Needed: a fixed axle for a plastic roller that turns a sealing strip, 6,000 a year.

- The roller has a 6.6 mm bore and a hub 15.8 mm long. It runs directly on the axle, without grease.
- The axle lies in a slot in an aluminium end block. The slot is 7 mm wide, 29.4 mm long over its round ends and 10 mm deep from the block's inner face. The roller's pocket, 16.4 mm wide and deeper than the slot, crosses its middle.
- The roller's axis must lie 8.2 mm from that face.
- Two M3 threads, 22 mm apart, stand in the slot's floor. Cap screws with 5.5 mm heads are fitted from the open side.
- The strip loads the roller with 30 N.
- Dry indoor air, with some dust.

Bright 6.35 mm bar is smooth enough for the roller as it comes, so the diameter needs no turning. The lathe only chamfers the ends by 1.5 mm, to clear the slot's round ends, and parts the bar at 28 mm. Stainless 303 machines well and will not rust under the dry bore.

Both ends are milled flat on two sides to 3.6 mm thick. Half of that, 1.8 mm, places the axis 8.2 mm from the block's face when the flats lie on the slot's floor. Since the flats are symmetric, the axle fits either way up. The round part between them is 16.2 mm long, just longer than the hub, and just short enough to sink into the 16.4 mm pocket, since it reaches 1.4 mm below the slot's floor. Each flat is about 5.8 mm long and takes a 5.5 mm screw head over a 3.4 mm cross hole.

Bending is slight: 30·22/4 = 165 N·mm in the middle, or 6.6 MPa.

CAD program (CadQuery, mm):

```python
"""Roller axle."""

import cadquery as cq

CLEAR = {3: 3.4, 4: 4.5, 5: 5.8}  # clearance holes by thread size; this axle uses only the M3 one
AXLE_D, AXLE_L, AXLE_FLATS, AXLE_ROUND, AXLE_CHAMFER = 6.35, 28, 3.6, 16.2, 1.5  # bright bar as drawn
AXLE_SCREW_PITCH = 22

axle = cq.Workplane("XY").cylinder(AXLE_L, AXLE_D / 2).edges("%CIRCLE").chamfer(AXLE_CHAMFER)
axle = axle.cut(
    cq.Workplane("XZ")
    .rarray(AXLE_FLATS + AXLE_D, AXLE_ROUND + AXLE_L, 2, 2)
    .rect(AXLE_D, AXLE_L)
    .extrude(AXLE_D, both=True)
)
axle = axle.cut(
    cq.Workplane("YZ")
    .rarray(1, AXLE_SCREW_PITCH, 1, 2)
    .circle(CLEAR[3] / 2)
    .extrude(AXLE_D / 2, both=True)
)

result = axle
```
